The machine's controls need to know when the upper saw carriage is at the top. An inductive switch on the machine looks for a metal target, and this part is the target.

It mounts on top of a level aluminium shelf with two M5 threads, 59 mm apart along the feed. Take the first as datum; the second is at 59, and the shelf ends at 71. The switch looks sideways at an upright face in a plane 10 mm to one side of the screw line. It needs that face at least 12 mm high and reaching at least 120 along. A saw motor is bolted under the shelf, so everything shakes, and glue and dust settle on it. The carriage moves at up to 500 mm/s. 300 a year.

A strip with one bend gives both the foot and the target, and the fold stiffens the part that hangs out past the shelf. That overhang is 63 mm, since the flag reaches 134 from the first screw.

It is laser-cut from 1.5 mm stainless sheet and bent once, so it needs no tooling. The foot is 24 wide and takes the two M5 in 5.5 mm holes. The upright is 17 high overall. The bend uses up the lowest 3 mm of its outer face, which leaves 14 flat for the switch.

Stainless needs no paint, so glue can be scraped off it. The cost is range: an inductive switch sees 304 from less far than plain steel, so its gap has to be set closer. Tumbling takes the sharp edges off, because hands come near it when the saw is changed. It doesn't round the corners, though, and left square, two of the four would stick out at the free end, 63 mm past the shelf. So all four are rounded to 5 mm in the laser outline; the face still has its full height as far as 129, past the 120 needed.

The model, in build123d:

```python
"""Flag. z = 0 is the shelf's top and x = 0 the screw line; the target face is at x = 10.
y starts at the shelf's own zero, not at the first screw: that screw is at y = 71, the second at y = 130."""

import functools
from build123d import *

THREAD = {3: (0.5, 2.5, 3.4), 5: (0.8, 4.2, 5.5), 6: (1, 5, 6.6), 8: (1.25, 6.8, 9), 10: (1.5, 8.5, 11)}
FLAG_HOLES = [(-60, -71), (-60, -130)]  # the shelf's M5 threads, x and y in the shelf's own axes; on the flag y is reversed and x = 0
FLAG_THICK, FLAG_WIDTH, FLAG_HEIGHT, FLAG_FROM, FLAG_TO, FLAG_UPRIGHT, FLAG_BEND, FLAG_ROUND = 1.5, 24, 17, 54, 205, 10, 1.5, 5
HANGING = (Align.CENTER, Align.CENTER, Align.MAX)


def outline(corners, plane=Plane.XY):
    """A face through corners (a, b) or (a, b, radius)."""
    with BuildSketch() as flat:
        with BuildLine():
            Polyline([c[:2] for c in corners], close=True)
        make_face()
        for a, b, radius in (c for c in corners if len(c) > 2):
            fillet(flat.vertices().sort_by_distance((a, b, 0))[0], radius)
    return plane * flat.sketch.face()


def bore(d, depth):
    Cylinder(d / 2, depth, align=HANGING, mode=Mode.SUBTRACT)


def clearance(d):
    return THREAD[d][2]


@functools.cache
def make_flag():
    t, r, heel = FLAG_THICK, FLAG_BEND, FLAG_UPRIGHT
    section = [(heel - FLAG_WIDTH, 0), (heel, 0, r + t), (heel, FLAG_HEIGHT), (heel - t, FLAG_HEIGHT), (heel - t, t, r), (heel - FLAG_WIDTH, t)]
    with BuildPart() as flag:
        extrude(outline(section, Plane.XZ.offset(-FLAG_FROM)), FLAG_TO - FLAG_FROM, dir=(0, 1, 0))
        foot_edge, top_edge = flag.faces().sort_by(Axis.X)[0], flag.faces().sort_by(Axis.Z)[-1]
        fillet([*foot_edge.edges().filter_by(Axis.Z), *top_edge.edges().filter_by(Axis.X)], FLAG_ROUND)  # the four corners of the laser outline
        with Locations(*[(0, -y, t) for x, y in FLAG_HOLES]):
            bore(clearance(5), t)
    return flag.part


result = make_flag()
```
